On our wall grinder a 180 mm square steel tube hangs below a level mounting plate. Two upright cross plates join them, but these are weak along the tube, as each has a large window for hoses. Design the stiffener for that direction, one for each side of the tube.

Datum is the tube's axis, with the plate's centre hole as zero along it. The mounting plate's underside is 188 mm above the axis. The cross plates' facing sides are at −268 and +120 mm. That hole is 200 mm across. Hoses fill the space above the tube, up to 88 mm to each side; from about −46 mm on, two of them swing out further and leave on one side. Screw heads of 18 mm diameter sit under the mounting plate at −65 mm, 113 mm to each side.

With the grinder pointing at a ceiling, about 4 kN acts along the tube. Wet, dusty surroundings. 300 a year.

A force along the tube would bend the windowed cross plates. A plate standing in the force's own direction takes it in shear instead, so I weld one flat against each side of the tube.

It is 6 mm S355, 218 mm long and 133 mm high. It laps the tube's side by 35 mm, rises to the mounting plate and butts on the cross plate at −268 mm. Half of 4 kN over 218 × 6 mm is 1.5 MPa, so even thin plate is stiff here.

Standing 90 to 96 mm from the axis, it stays outside the hoses and about 8 mm from the screw heads. It ends at −50 mm, short of the two hoses that leave sideways and of the centre hole, whose edge is at −44 mm there. The blank is a laser-cut rectangle with 5 mm corners, and the lap lets the welder set its height for the mounting plate before tacking.

The part in FreeCAD (millimetres):

```python
"""Mount rib, drawn lying flat: x runs along the tube from the plate's centre hole, y up from the tube's axis, and z through the thickness, from one face."""

import FreeCAD as App
import Part
from FreeCAD import Vector

HITCH_DROP = 95
HITCH_PLATE = (350, 320, 15)
CARRIER_DROP = 405
ROTATOR_H = 95
MOUNT_T = 12
MOUNT_Z = CARRIER_DROP - HITCH_DROP - HITCH_PLATE[2] - ROTATOR_H - MOUNT_T
SADDLE_X = (-685, -280, 120)
SADDLE_T = 12
MOUNT_RIB = (-50, 55)
MOUNT_RIB_T = 6


x0, x1 = SADDLE_X[1] + SADDLE_T, MOUNT_RIB[0]
y0, y1 = MOUNT_RIB[1], MOUNT_Z

rib = Part.makeBox(x1 - x0, y1 - y0, MOUNT_RIB_T, Vector(x0, y0, 0))
corners = [e for e in rib.Edges if e.BoundBox.ZLength > MOUNT_RIB_T / 2]
rib = rib.makeFillet(5, corners)

result = rib
Part.show(result)
```
